Under a robot carriage, a plate has to centre a planetary gearbox and hang it between two posts. From the gearbox's axis and its flange face, the gearbox has a 110 mm spigot 12 mm long, pointing down, and four M8 threads on a 130 mm circle at 45°; the posts, 30 × 110 mm, stand on the same level 87 mm to either side, each with two M10 threads 70 mm apart, and a lubricating gear's axle needs an M8 thread 73 mm to one side and 8 mm across. A rack passes below, from 42 to 71 mm off the axis, its top 26 mm under the flange face, and the pinion, 40 mm under that face, pushes with up to 4,000 N; 40 a year.

Height is short here: plate and screw heads must share 26 mm above the rack. I take 15 mm of S235, which holds the whole 12 mm spigot and leaves 11 mm.

M10 heads are 10 mm high and would pass 1 mm over the rack, so they are sunk 6 mm and clear it by 7. The M8 heads stand 8 mm proud and clear it by 3.

The outline, 204 × 132 mm, covers the feet of both posts. It is laser-cut with a rough hole, and the 110 mm bore is then milled to size, since it sets where the pinion runs.

The pinion's tipping moment is 4,000 N × 40 mm = 160 N·m. Beside the gearbox screws 54 mm of metal is left, or 2,025 mm³; even the whole moment there would give only 79 MPa.

The model, in build123d:

```python
"""Drive plate, about the gearbox's axis: z = 0 is its underside, the gearbox's flange face lies at z = 15, and the rack passes on the -y side."""

import math
from typing import NamedTuple
from build123d import *

PX = (1, 0, 0)
PY = (0, 1, 0)
PZ = (0, 0, 1)
NZ = (0, 0, -1)
PITCH = {3: 0.5, 4: 0.7, 5: 0.8, 6: 1, 8: 1.25, 10: 1.5, 12: 1.75, 16: 2, 20: 2.5}
TAP_DRILL = {3: 2.5, 4: 3.3, 5: 4.2, 6: 5, 8: 6.8, 10: 8.5, 12: 10.2, 16: 14, 20: 17.5}
POINT, JIG_POINT = 140, 118  # angle of a drill's point, on the mill and on the drill press
LEAD_IN = 0.5  # chamfer at the mouth of a bored seat


class Holes(NamedTuple):
    """Like holes, with their mouths at these points of a face that looks along out."""
    at: list
    out: tuple
    d: float
    depth: float
    kind: str = "drill"  # drill, tap or ream
    blind: bool = False
    counterbore: tuple = ()  # diameter, depth
    countersink: float = 0
    above: float = 0  # metal that may stand over the mouth
    jig: bool = False  # a blind hole from the drill press, which reams as deep as it drills


class Bore(NamedTuple):
    """Flat-bottomed steps (diameter, depth) about one axis; a step of depth 0 is a machined face."""
    at: tuple
    out: tuple
    steps: list
    above: float = 0


def grid(xs, ys, zs):
    return [(x, y, z) for x in xs for y in ys for z in zs]


def both(v, about=0):
    return (about - v, about + v)


def plane(at, out):
    """A work plane that looks along out; its x is the piece's x, or y on an end face."""
    normal = Vector(out).normalized()
    across = Vector(PY if abs(normal.X) > 0.9 else PX)
    return Plane(at, across - normal * across.dot(normal), normal)


def ring(at, out, circle, count=0, start=0, angles=()):
    angles = [math.radians(a) for a in angles or [start + 360 * k / count for k in range(count)]]
    return [tuple(plane(at, out).from_local_coords((circle / 2 * math.cos(a), circle / 2 * math.sin(a), 0))) for a in angles]


def rectangle(x0, y0, x1, y1, r=0):
    return [(x0, y0, r), (x1, y0, r), (x1, y1, r), (x0, y1, r)]


RACK_TOOTH = 10
PINION_TEETH = 28
PINION_R = PINION_TEETH * RACK_TOOTH / (2 * math.pi)
POST_X = both(87)
POST_T = 30
POST_BOLT_Y = both(35)
DRIVE_PLATE_T = 15
DRIVE_PLATE_OUTLINE = rectangle(POST_X[0] - POST_T / 2, -66, POST_X[1] + POST_T / 2, 66, 8)
DRIVE_PILOT = Bore((0, 0, DRIVE_PLATE_T), PZ, [(110, DRIVE_PLATE_T)])
FELT_TEETH = 18
FELT_ANGLE = 180 - 180 / PINION_TEETH
FELT_R = PINION_R * FELT_TEETH / PINION_TEETH
FELT_AT = ring((0, 0, 0), PZ, 2 * (PINION_R + FELT_R), angles=[FELT_ANGLE])[0]
GEARBOX_HOLES = Holes(ring((0, 0, 0), NZ, 130, 4, 45), NZ, 9, DRIVE_PLATE_T)
DRIVE_POST_HOLES = Holes(grid(POST_X, POST_BOLT_Y, [0]), NZ, 11, DRIVE_PLATE_T, counterbore=(18, 6))
FELT_HOLE = Holes([FELT_AT], NZ, 8, DRIVE_PLATE_T, "tap")


def trace(points):
    """A closed outline of corners (u, v) or (u, v, radius), as steps (start, end, middle of the arc or None, signed radius)."""
    corners = []
    for a, b, c in zip([points[-1], *points], points, [*points[1:], points[0]]):
        here, r = Vector(b[:2]), b[2] if len(b) > 2 else 0
        back, on = (Vector(a[:2]) - here).normalized(), (Vector(c[:2]) - here).normalized()
        half = math.radians(back.get_angle(on)) / 2
        side = r / math.tan(half)
        middle = here + (back + on).normalized() * (r / math.sin(half) - r) if r else None
        corners.append((here + back * side, here + on * side, middle, math.copysign(r, on.cross(back).Z)))
    steps = []
    for (start, end, middle, r), following in zip(corners, [*corners[1:], corners[0]]):
        steps += [(start, end, middle, r)] * bool(r) + [(end, following[0], None, 0)] * ((following[0] - end).length > 1e-6)
    return steps


def outline(points, on=Plane.XY):
    """The sketch of an outline on a work plane."""
    edges = [Edge.make_three_point_arc(start, middle, end) if r else Edge.make_line(start, end) for start, end, middle, r in trace(points)]
    face = Face(Wire(edges))
    return on * (face if face.normal_at().Z > 0 else -face)


def spin(profile, about=Plane.XY, mode=Mode.ADD):
    """Revolves a half section (r, z) about a work plane's normal."""
    revolve(outline(profile, Plane(about.origin, about.x_dir, -about.y_dir)), Axis(about.origin, about.z_dir), mode=mode)


def drilled_depth(h):
    """How deep the drill's full diameter goes under a blind thread or reamed seat."""
    return h.depth + {"tap": 2 * PITCH.get(h.d, 0), "ream": 0 if h.jig else 1, "drill": 0}[h.kind]


def drill_size(h):
    return {"tap": TAP_DRILL.get(h.d), "ream": round(h.d - 0.2, 1), "drill": h.d}[h.kind]


def drill(*patterns):
    for h in patterns:
        r, core = h.d / 2, drill_size(h) / 2
        if h.counterbore:
            mouth = [(h.counterbore[0] / 2, h.above), (h.counterbore[0] / 2, -h.counterbore[1]), (r, -h.counterbore[1])]
        else:
            mouth = [(h.countersink / 2, 0), (r, r - h.countersink / 2)] if h.countersink else [(r, h.above)]
        floor = [(core, -depth) for depth in sorted({h.depth, drilled_depth(h)})] * (h.blind and h.kind != "drill")
        tip = drilled_depth(h) + core / math.tan(math.radians((JIG_POINT if h.jig else POINT) / 2)) if h.blind else h.depth
        tool = Solid.revolve(outline([(0, h.above), *mouth, (r, -h.depth), *floor, (0, -tip)], Plane.XZ), 360, Axis.Z)
        add([plane(p, h.out).location * tool for p in h.at], mode=Mode.SUBTRACT)


def lead_ins(b):
    """The steps of a bore that begin at a machined face: diameter, depth of that face, length."""
    tops = [0, *(depth for _, depth in b.steps)]
    return [(d, top, depth - top) for k, ((d, depth), top) in enumerate(zip(b.steps, tops)) if depth and (k or not b.above)]


def bore(*bores):
    for b in bores:
        tops, chamfered = [b.above, *(-depth for _, depth in b.steps)], [d for d, _, _ in lead_ins(b)]
        mouth = lambda d, top: [(d / 2 + LEAD_IN, top), (d / 2, top - LEAD_IN)] if d in chamfered else [(d / 2, top)]
        wall = [p for (d, depth), top in zip(b.steps, tops) for p in (*mouth(d, top), (d / 2, -depth))]
        spin([(0, b.above), *wall, (0, tops[-1])], plane(b.at, b.out), Mode.SUBTRACT)


with BuildPart() as hanger:
    extrude(outline(DRIVE_PLATE_OUTLINE), DRIVE_PLATE_T)
    bore(DRIVE_PILOT)
    drill(GEARBOX_HOLES, DRIVE_POST_HOLES, FELT_HOLE)

result = hanger.part
```
